This closes the top of a dish in which water flashes to steam. The cook removes it monthly, with the dish cold, to scrape out scale.

Measured from the dish's centre and its rim: the rim is a flat milled ring from radius 129 to 135 mm. In the centre a 1/4-20 stud comes up, with an 11 mm hexagon shoulder that stops 1 mm below the rim's plane. A wing nut pulls the middle of your part down onto that shoulder. A steel cover hangs 23 mm above the rim.

Steam pressure is tiny, about 50 Pa in the worst burst, but the joint should stay shut without a gasket, and we want 150 N or more on the rim. Working temperature is 190 °C. We build 1,500 machines a year, with one of these in each.

The part works as a plate spring: held at the rim and pulled down 1 mm in the middle. For a stainless disc supported at radius 129, a thickness of 2 mm gives about 165 N, which meets the 150 N. The steam lifts it with only 50 Pa × π × 0.129² = 3 N, so metal on metal is enough.

It is 304, which stands steam, heat and scraping, laser cut to 270 mm diameter. That covers the whole width of the rim. The central hole is 7 mm, loose on the 1/4-20 stud but small enough to land on the 11 mm hexagon.

Scale can make a flat disc stick, and there would be nothing to grip. Two opposite tabs, 24 mm wide, run out past the rim and are bent up. They end 15 mm above the rim, which leaves 8 mm under the steel cover. They are cut with the disc, so they need no welding.

The part in CadQuery (millimetres):

```python
"""Generator cover."""

import cadquery as cq

RING_R = 137
LID_T = 2

r = RING_R - 2
cover = cq.Workplane("XY").circle(r).circle(3.5).extrude(LID_T)

# lifting tabs
x = r + 7 + LID_T / 2  # outer face
tab = (
    cq.Workplane("XZ")
    .moveTo(r - 5, 0)
    .lineTo(x - 2 * LID_T, 0)
    .tangentArcPoint((x, 2 * LID_T), relative=False)
    .lineTo(x, 15)
    .lineTo(x - LID_T, 15)
    .lineTo(x - LID_T, 2 * LID_T)
    .tangentArcPoint((x - 2 * LID_T, LID_T), relative=False)
    .lineTo(r - 5, LID_T)
    .close()
    .extrude(12, both=True)
)

result = cover.union(tab).union(tab.mirror("YZ"))
```
